An oil filter cartridge needs its lower end shut against 10.3 bar from outside. Heights start at this part's lowest face.

Requirements:
- Seat a core tube, 50 mm outside and 47.6 mm inside, with its end at 1.2 mm, and centre it.
- Hold epoxy round a pleated pack 73 mm across, whose end is also at 1.2 mm. Epoxy must run under most of the pleat ends and stand 5.5 mm high, with some room for an overdose.
- Carry the pressure over the core's bore, about 1.8 kN, into the core.
- Pass through an 85 mm bowl with a gap of at least 1,111 mm² for the oil.
- If the cartridge is fitted upside down, a 44.5 mm spigot with a 2 mm, 20 degree lead-in meets this face. It must enter less than 5 mm.
- Resist mineral oil with traces of water, up to 100 °C.
- 6,000 a year.

Pressure across the core's bore decides the shape. A flat 0.8 mm disc would reach about 680 MPa, so the centre rises into the core as a 30 degree cone with a flat crown about 15 mm across. The cone works in tension at 1.03 × 23.3 / (0.8 × 0.5) = 60 MPa. Bending at its edges adds to that and needs a test.

The cone is also too shallow to be a socket: a spigot enters about 1.4 mm.

At the cone's foot a flat ledge seats the core at 1.2 mm, and the foot centres it with 0.15 mm a side. Beyond 54 mm the floor falls by 0.4 mm, so that epoxy runs under the pleats. The skirt is 75 mm across and 7 mm deep, 1.5 mm above the epoxy.

All of this is shallow enough to draw in one stroke from 0.8 mm stainless 304, with 0.8 mm inside radii.

The model, in CadQuery:

```python
"""Blind cap. Shuts the lower end; the bypass valve is the housing's"""

from math import atan2, radians, tan
import cadquery as cq

CAP_D = 75
CAP_T = 0.8
CORNER_R = 0.8  # inside every drawn corner
SKIRT = 7
CROWN_D, CONE_ANGLE = 16, 30  # the blind cap's cone bears the pressure in tension and is no socket for the spigot
LEDGE_D, RAMP = 54, 2  # the blind cap's seat for core and pleat roots, and its fall to the trough
BOND = 0.4  # epoxy under the pleat ends
CORE_D, CORE_T = 50, 1.2  # bears the collapse rating
PILOT_D = CORE_D - 2 * CORE_T - 0.3  # across the foot of the cone, which centres the core
MID = CAP_T / 2
LEDGE_Z = MID + BOND
FOOT_R = PILOT_D / 2 - (CORNER_R + MID) * tan(radians(CONE_ANGLE / 2))
CROWN_Z = LEDGE_Z + (FOOT_R - CROWN_D / 2) * tan(radians(CONE_ANGLE))
SKIRT_LINE = [(CAP_D / 2 - MID, MID), (CAP_D / 2 - MID, SKIRT)]
BLIND_LINE = [(0, CROWN_Z), (CROWN_D / 2, CROWN_Z), (FOOT_R, LEDGE_Z), (LEDGE_D / 2, LEDGE_Z), (LEDGE_D / 2 + RAMP, MID), *SKIRT_LINE]

# sideways shift of each mitred corner per unit of offset from the middle line
CONE_MITRE = tan(radians(CONE_ANGLE / 2))
RAMP_MITRE = tan(atan2(BOND, RAMP) / 2)
MITRES = [0, CONE_MITRE, CONE_MITRE, RAMP_MITRE, RAMP_MITRE, -1]


def side(d):
    """The sheet's face at height d from its middle line, with sharp corners"""
    corners = [(x + d * m, z + d) for (x, z), m in zip(BLIND_LINE, MITRES)]
    return corners + [(CAP_D / 2 - MID - d, SKIRT)]


def rings(points):
    """Picks the circular edges that run through the profile's points"""
    return lambda e: any(
        abs(e.radius() - x) < 1e-3 and abs(e.Center().z - z) < 1e-3 for x, z in points
    )


upper, lower = side(MID), side(-MID)
inside = [lower[1], upper[2], lower[3], upper[4], upper[5]]
outside = [upper[1], lower[2], upper[3], lower[4], lower[5]]

shell = (
    cq.Workplane("XZ")
    .polyline(upper + lower[::-1])
    .close()
    .revolve(360, (0, 0, 0), (0, 1, 0))
)
shell = shell.edges("%CIRCLE").filter(rings(inside)).fillet(CORNER_R)
shell = shell.edges("%CIRCLE").filter(rings(outside)).fillet(CORNER_R + CAP_T)

result = shell
```
